A track frame hangs on studs outside a thin steel hull wall. We need something inside the wall, at each stud, to keep the wall from flexing.

- The wall is 3.42 mm mild steel.
- The stud outside is 31 mm across, and its chamfer leaves a 29 mm face on the wall. An M12 screw from inside passes through the wall into it.
- Take the worst case as one stud carrying half the robot's 190 kg at 2 g: 1.9 kN, 92 mm out from the wall, or about 170 N m.
- The hull's floor lies 45.6 mm below the lowest screw's axis.
- The hull is painted after welding and gets wet inside.

180 are needed a year.

The stud's 170 N m arrives on a 29 mm circle, and 3.42 mm sheet is soft there. I spread it with a round pad, 80 mm across and 9.53 mm thick. Bending stiffness goes with the cube of thickness, so the pad alone is about 22 times as stiff as that sheet, and 8 times as stiff as the 4.76 mm plate that I ask for below.

Just outside the pad's rim, a 3.42 mm wall is still too weak for the worst case. Its bending stress peaks there at about 0.955 M / (r t²), with the pad's radius and the wall's thickness: 0.955 × 170,000 / (40 × 3.42²) = 350 MPa, and S235 yields at 235. A pad alone would need a 59 mm radius, which the floor doesn't allow. So I ask the hull sides' designer to cut them from 4.76 mm plate instead of 3.42, which brings the peak down to about 180 MPa. The extra thickness goes inward, so the load stays 92 mm out from the wall. The pad is the same on either wall, but on 3.42 mm the worst case isn't met.

A disc has no direction, so the welder can't fit it the wrong way round. Its 40 mm radius leaves 5.6 mm to the floor at the lowest stud, and its rim puts the weld well outside the stud's face.

S235 plate welds to the wall without special care and takes the same paint. The laser cuts the rim and the 13.5 mm clearance hole together, and nothing needs machining: the screw's head bears on the plate's own surface.

CAD program (CadQuery, mm):

```python
"""Stud pad."""

import cadquery as cq

PLATE_T = 9.53
CLEAR = {3: 3.4, 4: 4.5, 5: 5.5, 6: 6.6, 8: 9, 10: 11, 12: 13.5, 16: 18}
STUD_PAD_D = 80

# spreads a frame stud's moment over the hull side
result = (
    cq.Workplane("XY")
    .circle(STUD_PAD_D / 2)
    .circle(CLEAR[12] / 2)
    .extrude(PLATE_T)
)
```
